In a model-aircraft servo, 23 x 12.2 mm outside and centred at y -5.4, this part carries the drive between a top case at height 17 and a cover at 4; four 1.2 mm screws pass up through it on a 19.8 x 9 mm rectangle, and a circuit board's top lies at 3.4 (heights from the servo's underside, y from the output axis). A ribbon lead of three 1.1 mm wires, 3.3 mm wide, leaves through the middle of the +y end at the cover's seam, where the cover has the lower half of its 0.9 mm high notch. It must locate an angle sensor at y 0 (9.2 round, flat 3.9 toward -y, 4 high, 3 mm bush), a 1 mm gear pin at y -5.85 down to 13.3, and a motor at y -11.7 (10 round, 8 over flats, 12 long, 4 mm boss), sensor and motor faces at 16. Gears 9.9 mm across run above it, on the pin from 17.15 and the sensor's shaft from 18.35; the bush brings 60 N sideways, the motor 1.5 mN m; yearly need 100,000.

Three shaft centres depend on this part, so they all sit in one 1 mm deck. I mould it in PA6-GF30, with every pocket below the deck opening downward, so the mould needs no slides.

The bush presses into a 2.97 mm hole. Less its lead-in and the 0.1 mm chamfer on the bush's upper end, the deck bears over 0.7 mm: 60 N / (3 x 0.7) = 29 MPa. A flat-sided pocket keys the sensor, and a boss beside it takes a screw whose washer head backs the sensor against a push.

The motor's boss has a 4.04 mm hole, leaving room for glue, while a partition and two ribs stand 0.05 mm off its flats to take the torque. The pin's hole is 0.99 mm and 3.85 mm deep, in its own boss.

On top, a 0.15 mm pad carries the first gear. A raised crescent carries the second, left open over 120 degrees so that the first gear's teeth can pass.

The part in build123d (millimetres):

```python
"""Middle case."""

import math
from collections import namedtuple
from build123d import *

CASE_L, CASE_W, CORNER_R = 23, 12.2, 1  # at the lower seam, where it is widest
CASE_Y = -5.4  # middle of the case
DRAFT = 0.5
WALL = 1
LOW_SEAM = 4
DECK = 17  # upper seam, and top of the gear deck
LIP_H, SKIRT, LIP_PLAY = 0.6, 0.45, 0.05  # stepped dust lip at both seams
INNER_R, RIB, LEAD_IN = 0.3, 0.8, 0.2
NOTCH_W, NOTCH_H = 3.6, 0.9  # way out for the lead; it squeezes the ribbon, which relieves the solder joints
SCREW_D = 1.2
SCREW_PILOT = 1
SCREW_CLEAR = 1.35
SCREW_X = 4.5
SCREW_Y = 9.9
POST_R = 1.3
SCREWS = [(i * SCREW_X, CASE_Y + j * SCREW_Y) for j in (1, -1) for i in (1, -1)]
DECK_UNDER = DECK - WALL
MODULE = 0.3
PAIR_TEETH, BACKLASH = 39, 0.015
MOTOR_BACKLASH = 0.035  # on wheel 1: the glued motor cannot give way in its mesh
Gear = namedtuple("Gear", "teeth shift addendum angle backlash", defaults=[BACKLASH])
PINIONS = [Gear(7, 0.55, 0.85, 20), Gear(7, 0.55, 0.85, 20), Gear(9, 0.55, 0.85, 20), Gear(9, 0.3, 0.9, 25)]  # motor, gears 1 to 3
WHEELS = {n: Gear(PAIR_TEETH - driver.teeth, -driver.shift, 1, driver.angle) for n, driver in enumerate(PINIONS, 1)}  # 4 is the output
WHEELS[1] = WHEELS[1]._replace(backlash=MOTOR_BACKLASH)
CENTRES = MODULE * PAIR_TEETH / 2
PIN_Y, MOTOR_Y = -CENTRES, -2 * CENTRES
WHEEL_T = {1: 0.8, 2: 1, 3: 1.5, 4: 3.6}
BREAK = 0.1
PIN_D = 1
PIN_Z = 13.3
PIN_BOSS_R = 1.05
PIN_PRESS = 0.01
PAD_H = 0.15
WHEEL_GAP = 0.4
PLAY = 0.05
WHEEL_Z = {n: DECK + PAD_H + sum(WHEEL_T[k] + WHEEL_GAP for k in range(1, n)) for n in WHEELS}
WHEEL_ROOM_R = 5.1
CRESCENT_R, CRESCENT_ARC = (1.55, 2.4), 240  # on the deck; it bears only the weight of gear 2
MOTOR_D = 10
MOTOR_FLATS = 8
MOTOR_BOSS_D = 4
POT_D = 9.2
POT_FLAT = 3.9
POT_H = 4
POT_SEAT = 3
POT_BUSH_D = 3
POT_BUSH_PRESS = 0.03
POT_SCREW_AT = (2.1, -5.2)
POT_SCREW_L = 3
POT_SCREW_BOSS = 2.8
SLIP, GLUE_GAP, TIP_ROOM = 0.02, 0.02, 0.6
PARTITION_Y, PARTITION_Z = MOTOR_Y + MOTOR_FLATS / 2 + PLAY, 8
BOARD_TOP = LOW_SEAM - LIP_H
LEDGE_X, LEDGE_YS = 4.15, (2.5, PARTITION_Y + RIB / 2)  # ribs that trap the board's long edges
UP = (Align.CENTER, Align.CENTER, Align.MIN)
DOWN = (Align.CENTER, Align.CENTER, Align.MAX)


def level(z):
    return Plane.XY.offset(z)


def case_plan(z, inset=0, length=CASE_L):
    """The case's outline at height z, drafted both ways from the lower seam."""
    inset += abs(z - LOW_SEAM) * math.tan(math.radians(DRAFT))
    with BuildSketch(level(z)) as plan:
        with Locations((0, CASE_Y)):
            RectangleRounded(CASE_W - 2 * inset, length - 2 * inset, max(CORNER_R - inset, INNER_R))
    return plan.sketch


def pot_outline(z=0, grow=0):
    """Round, with a flat toward the gear pin that keys it."""
    with BuildSketch(level(z)) as outline:
        Circle(POT_D / 2 + grow)
        with Locations((0, -POT_FLAT - grow)):
            Rectangle(POT_D, POT_D, align=(Align.CENTER, Align.MAX), mode=Mode.SUBTRACT)
    return outline.sketch


lip_inset = SKIRT + LIP_PLAY
with BuildPart() as case:
    # Shell with the gear deck on top and a lip at each end
    extrude(case_plan(LOW_SEAM), DECK - LOW_SEAM, taper=DRAFT)
    extrude(case_plan(LOW_SEAM, lip_inset), -LIP_H)
    extrude(case_plan(DECK, lip_inset), LIP_H)
    extrude(case_plan(BOARD_TOP, WALL), DECK_UNDER - BOARD_TOP, taper=DRAFT, mode=Mode.SUBTRACT)
    with BuildSketch(level(DECK)):
        add(case_plan(DECK, WALL).moved(Pos(0, 0, -DECK)))
        with Locations(SCREWS):
            RectangleRounded(2 * POST_R, 2 * POST_R, POST_R - INNER_R, mode=Mode.SUBTRACT)
        with Locations((0, 0), (0, PIN_Y)):
            Circle(WHEEL_ROOM_R)
    extrude(amount=LIP_H, mode=Mode.SUBTRACT)
    # Thrust faces for gears 1 and 2
    with Locations((0, PIN_Y, DECK)):
        Cylinder(PIN_BOSS_R, PAD_H, align=UP)
    with BuildSketch(Plane.XZ.rotated((0, 0, 90 - CRESCENT_ARC / 2))):
        with Locations((CRESCENT_R[0], DECK)):
            Rectangle(CRESCENT_R[1] - CRESCENT_R[0], WHEEL_Z[2] - DECK, align=Align.MIN)
    revolve(axis=Axis.Z, revolution_arc=CRESCENT_ARC)
    # Keyed seat of the potentiometer, and the bosses for its screw and the gear pin
    with BuildSketch(level(DECK_UNDER)):
        add(pot_outline(grow=RIB + BREAK))
        with Locations((0, -CASE_W / 4)):
            Rectangle(CASE_W, CASE_W, align=(Align.CENTER, Align.MIN))
        add(case_plan(DECK_UNDER, WALL / 2).moved(Pos(0, 0, -DECK_UNDER)), mode=Mode.INTERSECT)
    extrude(amount=-POT_SEAT)
    with BuildSketch(level(DECK_UNDER)):
        with Locations(POT_SCREW_AT):
            RectangleRounded(POT_SCREW_BOSS, 2 * (POT_SCREW_AT[1] - PARTITION_Y) - RIB, INNER_R)
    extrude(amount=-POT_H, taper=DRAFT)
    with Locations((0, PIN_Y, DECK_UNDER)):
        Cylinder(PIN_D / 2 + RIB, DECK_UNDER - PIN_Z + RIB, align=DOWN)
    # Partition and ribs on the motor's flats, and the ribs that hold the board down
    with BuildSketch(level(DECK_UNDER)):
        with Locations((0, LEDGE_YS[1])):
            Rectangle(CASE_W - WALL, RIB)
        with Locations([(i * (LEDGE_X + RIB), LEDGE_YS[0]) for i in (1, -1)]):
            Rectangle(2 * RIB, RIB)
    extrude(amount=BOARD_TOP - DECK_UNDER, taper=DRAFT)
    with BuildSketch(level(BOARD_TOP)):
        with Locations((0, LEDGE_YS[1])):
            Rectangle(2 * LEDGE_X, 2 * RIB)
    extrude(amount=PARTITION_Z - BOARD_TOP, taper=DRAFT, mode=Mode.SUBTRACT)
    with BuildSketch(level(DECK_UNDER)):
        with Locations([(i * MOTOR_FLATS / 5, MOTOR_Y - MOTOR_FLATS / 2 - PLAY) for i in (1, -1)]):
            Rectangle(RIB, RIB, align=(Align.CENTER, Align.MAX))
    extrude(amount=PARTITION_Z - DECK_UNDER, taper=DRAFT)
    with BuildSketch(level(DECK_UNDER)):
        with Locations((0, MOTOR_Y)):
            Circle(MOTOR_D / 2 + PLAY)
            Rectangle(CASE_W, MOTOR_FLATS / 2, mode=Mode.INTERSECT)
    extrude(amount=BOARD_TOP - DECK_UNDER, taper=-DRAFT, mode=Mode.SUBTRACT)
    extrude(pot_outline(DECK_UNDER, SLIP), -POT_H, taper=-DRAFT, mode=Mode.SUBTRACT)
    # Holes for the potentiometer's bush, the motor's boss, the gear pin and the screws
    for y, d in ((0, POT_BUSH_D - POT_BUSH_PRESS), (MOTOR_Y, MOTOR_BOSS_D + 2 * GLUE_GAP)):
        with Locations((0, y, DECK_UNDER)):
            Cylinder(d / 2, WALL, align=UP, mode=Mode.SUBTRACT)
            Cone(d / 2 + LEAD_IN, d / 2, LEAD_IN, align=UP, mode=Mode.SUBTRACT)
    with Locations(Location((*POT_SCREW_AT, DECK_UNDER - POT_H), (180, 0, 0))):
        CounterSinkHole(SCREW_PILOT / 2, SCREW_D / 2 + PLAY, POT_SCREW_L + TIP_ROOM, 60)
    with Locations((0, PIN_Y, WHEEL_Z[1])):
        CounterSinkHole((PIN_D - PIN_PRESS) / 2, PIN_D / 2 + LEAD_IN, WHEEL_Z[1] - PIN_Z, 60)
    with BuildSketch(level(DECK + LIP_H)):
        with Locations(SCREWS):
            Circle(SCREW_CLEAR / 2)
    extrude(amount=BOARD_TOP - DECK - LIP_H, taper=-DRAFT, mode=Mode.SUBTRACT)
    with Locations((0, CASE_Y + CASE_L / 2, LOW_SEAM + NOTCH_H / 2)):
        Box(NOTCH_W, 3 * WALL, NOTCH_H + LIP_H, align=DOWN, mode=Mode.SUBTRACT)

result = case.part
```
